Design the sliding anchor for a clamp stud in a milling table's T-slot. Take the slot's centreline and the undersides of its lips as datums. The accurately finished throat is 9.53 mm wide and rises at least 4 mm to the table's face, which the part must stay below. The rough headspace is at least 16.7 mm wide and reaches 7.1 mm down. The lips' edges are deburred by 0.1 mm.

A 5/16-18 UNC stud stands on the centreline, may pass right through, and pulls straight up with 9.4 kN. Its proof load is 20 kN, which the part's thread must outlast. Average pressure on the lips may reach 100 MPa, and the length along the slot 25 mm. The part must slide by hand, resist up to 15 N m of turning from the stud, and survive daily clamping among chips and coolant. The shop needs 20,000 a year.

The throat is the only true surface, so a 9.2 mm tongue runs in it with 0.33 mm of play, centres the stud and stops the nut from turning. Below it, a base 15.9 mm wide and 6.1 mm high reaches under both lips. At 22.2 mm long, the shoulders bear on 113 mm², or 83 MPa.

The overall height of 9.53 mm keeps the top 0.58 mm below the table and gives 7.9 mm of full thread between the countersinks, good for about 30 kN. With every thread left open, though, the stud could be screwed down onto the slot's floor, about 1 mm below the nut. There it would jack the nut against the lips, which have only 1.9 kN to spare before 100 MPa. The lowest thread, 1.4 mm of the height, is therefore peened after tapping and before hardening, to stop the stud inside the nut; the 6.5 mm left still holds about 24 kN, above the stud's 20 kN.

The nut is milled from mild steel flat bar that already has the finished width and height. A thin hardened case resists wear, and black oxide with oil resists rust. The R0.1 roots ease the stress where the wings bend and clear the lips' deburred edges; even R0.2 would hold a lip 0.1 mm off its shoulder when the tongue lies against that wall of the throat. The outer long edges are R0.5 to clear the slot's corners. The 8.1 mm countersinks just clear the thread, since the tongue's top has no room for larger ones.

CAD program (build123d, mm):

```python
"""T-nut. Z = 0 is its underside, 6.1 mm below the undersides of the slot's lips."""

from build123d import *

LENGTH = 7 / 8 * IN
BASE_W = 5 / 8 * IN
HEIGHT = 3 / 8 * IN
BASE_H = 6.1  # up to the shoulders, which bear on the lips of the slot
TONGUE_W = 9.2  # slides, 0.3 under size, in the 9.53 throat of a 3/8 in T-slot
ROOT_R = 0.1  # clears the lips' deburred edges
EDGE_R = 0.5  # the six long edges
END_R = 0.1  # tumbled edges of the sawn ends
THREAD_D = 5 / 16 * IN  # 5/16-18 UNC-2B to ASME B1.1, right hand
SINK_D = 8.1
SINK_ANGLE = 90

with BuildPart() as nut:
    # Base and tongue
    with BuildSketch(Plane.XZ) as tee:
        Rectangle(BASE_W, BASE_H, align=(Align.CENTER, Align.MIN))
        Rectangle(TONGUE_W, HEIGHT, align=(Align.CENTER, Align.MIN))
        underside, shoulders, top = tee.vertices().group_by(Axis.Y)
        left, *_, right = shoulders.sort_by(Axis.X)
        fillet([*underside, left, right, *top], EDGE_R)
        roots = tee.vertices().sort_by_distance((0, BASE_H))[:2]
        fillet(roots, ROOT_R)
    extrude(amount=LENGTH / 2, both=True)
    fillet(nut.faces().filter_by(Axis.Y).edges(), END_R)

    # The stud's thread, tapped from face to face; the lowest turn is then peened to stop the stud
    with Locations(Plane.XY.offset(HEIGHT)):
        CounterSinkHole(THREAD_D / 2, SINK_D / 2, counter_sink_angle=SINK_ANGLE)

    # The same countersink in the underside
    with Locations(-Plane.XY):
        CounterSinkHole(THREAD_D / 2, SINK_D / 2, counter_sink_angle=SINK_ANGLE)

result = nut.part
```
